Air from a robot vacuum's blower has to reach a foam silencer behind the right rear grille, quietly and without blowing dust about inside. Take the robot's centre and the floor as datum, with x to the left and y to the rear. The blower's outlet lies in the plane x = -38, centred on y = -49, and opens 20.8 mm wide from z = 21.1 to 38.8. The silencer is 41 mm wide, from z = 30.5 to 58, and its inner face stands about 164 mm from centre, 24 degrees behind the right-hand side. On the way, the air passes between a pillar at x = -51 and a wheel well at x = -78.7, then over a roller tunnel of 22.5 mm radius about y = 34.5, z = 19. A separate lid, 1.6 mm thick, closes the channel; nothing may stand above z = 59. Production is 60,000 a year.

The roller tunnel sets the route: its crown is at z = 41.5, and the blower's outlet lies below that. So the floor starts at 19.5 mm and climbs to 42.5 mm over 36 mm of length, which clears the tunnel by 1 mm.

The channel is 24 mm wide outside and fits the gap between pillar and wheel well. Its bends are rounded on a 14 mm middle radius. Over the tunnel about 20.8 × 12.3 = 256 mm² remain. The neck, the narrowest place, comes just after it, at the turn toward the grille: the sharp inner corner at x = -118 stands 16.9 mm from the opposite wall, which leaves about 16.9 × 12.3 = 208 mm².

Past the tunnel the channel turns toward the grille, widens to 40 mm outside, and its floor drops by 12 mm. The mouth has about 36 × 24 = 860 mm², so the air meets the foam, on average, at about a quarter of its speed in the neck.

I mould it in ABS as an open trough with 1.6 mm walls, which thin to 1.2 mm at the inner corner of the turn toward the grille, as a closed bent tube couldn't leave a mould. The lid is welded on. A plain butt against the blower would leak into the body and blow dust about inside: the trough's end leans with its draft and would stand 0.2 to 0.4 mm off the blower, a slit of about 18 mm². So the trough ends 1.5 mm shorter, at x = -39.5 before draft, in a rim 4 mm wide. The lid carries the upper side of this rim: I ask its designer to end it at x = -39.5 too, in an upright edge 28.8 mm wide that reaches from the trough's top to z = 43. Once the lid is on, a frame of soft foam, 4 mm wide and 3 mm thick, is glued to the whole rim, and the blower's edge squeezes it to between 1.5 and 1.9 mm. The duct goes in from above, so it must be lowered 2 mm to the right and 1 mm to the rear of its place and then pushed home, or the blower's edge would peel the foam off.

CAD program (CadQuery, mm):

```python
"""Exhaust duct. Leads from the fan's outlet to the muffler on the right grille."""

import math
import cadquery as cq

WALL = 2
TALL_DRAFT = 0.6
SEAM = 27
BODY_R = 172.5
BODY_LEAN = 0.06
GRILLE_AT = 24
DUCT_Z = (42.5, 56.4)
DUCT_T = 1.6
EXHAUST = [(-38, -49), (-64, -49), (-64, 30), (-86, 52), (-118, 52)]
EXHAUST_W = 24
EXHAUST_LOW = (19.5, 39)
DIFFUSER_KNEE = (138, 9)
DIFFUSER_W = 40
DIFFUSER_DROP = (135, 155.5, 12)
MUFFLER_ROOM = 5.3
FRAME_ROOM = 1.5  # between blower and duct, for a foam frame 3 mm thick
FRAME_W = 4
FRAME_RIM = 2  # thickness of the rim under the frame, before draft


def sin(angle):
    return math.sin(math.radians(angle))


def cos(angle):
    return math.cos(math.radians(angle))


def polar(r, angle, about=(0, 0)):
    return about[0] + r * cos(angle), about[1] + r * sin(angle)


def body_r(z):
    return BODY_R - (z - SEAM) * BODY_LEAN


def beyond(a, b, share):
    """The point past b on the line from a, by a share of its length."""
    return b[0] + share * (b[0] - a[0]), b[1] + share * (b[1] - a[1])


def centreline(points, r):
    """A path in plan, with all its bends rounded."""
    points = [cq.Vector(*p) for p in points]
    path = cq.Workplane("XY").moveTo(points[0].x, points[0].y)
    for a, b, c in zip(points, points[1:], points[2:]):
        before, after = (b - a).normalized(), (c - b).normalized()
        reach = r * math.tan(before.getAngle(after) / 2)
        on, off = b - before * reach, b + after * reach
        path = path.lineTo(on.x, on.y).tangentArcPoint((off.x, off.y), relative=False)
    return path.lineTo(points[-1].x, points[-1].y)


def prism(points, span):
    """Draws a convex plan out over span = (from, to). It has its sizes at the start and narrows."""
    return (
        cq.Workplane("XY", origin=(0, 0, span[0]))
        .polyline(points)
        .close()
        .extrude(span[1] - span[0], taper=TALL_DRAFT)
    )


def ramp(low, high, start):
    """All that lies under a face of the exhaust duct, which climbs over the roller's tunnel."""
    bends = cq.selectors.NearestToPointSelector((-90, start, low)) + cq.selectors.NearestToPointSelector(
        (-90, start + 36, high)
    )
    return (
        cq.Workplane("YZ", origin=(-180, 0, 0))
        .polyline([(-90, 0), (-90, low), (start, low), (start + 36, high), (100, high), (100, 0)])
        .close()
        .extrude(180)
        .edges(bends)
        .fillet(14)
    )


def on_grille(profile):
    """A profile of (radius, height) in the middle of the right grille, drawn out across it."""
    return (
        cq.Workplane("XZ")
        .polyline(profile)
        .close()
        .extrude(40, both=True)
        .rotate((0, 0, 0), (0, 0, 1), 180 - GRILLE_AT)
    )


def mouth_r(z):
    """The diffuser's mouth leans as the grille does."""
    return body_r(z) - WALL - MUFFLER_ROOM


def under_exhaust(rise, start):
    """All that lies under the duct's floor, which falls again in the diffuser."""
    top, foot, drop = DIFFUSER_DROP
    high = DUCT_Z[0] + rise
    return ramp(EXHAUST_LOW[0] + rise, high, start).cut(
        on_grille(
            [
                (top + rise / 4, high + 1),
                (top + rise / 4, high),
                (foot + rise / 4, high - drop),
                (180, high - drop),
                (180, high + 1),
            ]
        )
    )


def exhaust(start, inset=0):
    """The duct, and the diffuser that turns it toward the grille."""
    (_, y0), *bends, (x1, y1) = EXHAUST
    half, (knee_r, knee), wide = EXHAUST_W / 2 - inset, DIFFUSER_KNEE, DIFFUSER_W / 2 - 1.1 * inset
    top, bottom = span = (DUCT_Z[1] + 1, 15)

    # the duct, narrower at the bottom
    low_half = half - (top - bottom) * math.tan(math.radians(TALL_DRAFT))
    duct = (
        cq.Workplane("YZ", origin=(start, y0, 0))
        .polyline([(-half, top), (half, top), (low_half, bottom), (-low_half, bottom)])
        .close()
        .sweep(centreline([(start, y0), *bends, (x1 + 1, y1)], 14))
    )

    # the diffuser, in two convex parts that reach into each other and into the duct
    corners = [(knee_r, 1.1 * inset - knee), (162, -wide), (170, -wide), (170, wide), (162, wide)]
    k, a, b, c, d = [polar(back, 90 - GRILLE_AT, polar(r, 180 - GRILLE_AT)) for r, back in corners]
    near, far = (x1, y1 - half), (x1, y1 + half)
    throat = prism(
        [(x1 + 10, y1 - half), near, beyond(near, k, 1), (x1 - 5, y1 + half), (x1 + 10, y1 + half)],
        span,
    )
    fan = prism([beyond(a, k, 0.5), a, b, c, d, beyond(d, far, 0.25)], span)
    return duct.union(throat).union(fan)


def rim():
    """The rim at the blower's end, on which the foam frame is glued."""
    (x, y), half = EXHAUST[0], EXHAUST_W / 2 - DUCT_T + FRAME_W
    end = x - FRAME_ROOM
    return prism(
        [(end - FRAME_RIM, y - half), (end, y - half), (end, y + half), (end - FRAME_RIM, y + half)],
        (DUCT_Z[1] + 1, EXHAUST_LOW[0] + DUCT_T - FRAME_W),  # reaches below the floor
    )


# the duct starts within the rim, and its hollow runs out past it
outside = exhaust(EXHAUST[0][0] - FRAME_ROOM - FRAME_RIM / 2).cut(under_exhaust(0, -33))
hollow = exhaust(EXHAUST[0][0], DUCT_T).cut(under_exhaust(DUCT_T, -33.6))

result = (
    outside.union(rim())
    .cut(hollow)
    .intersect(ramp(EXHAUST_LOW[1], DUCT_Z[1], -40))
    .cut(on_grille([(mouth_r(10), 10), (180, 10), (180, 60), (mouth_r(60), 60)]))
)
```
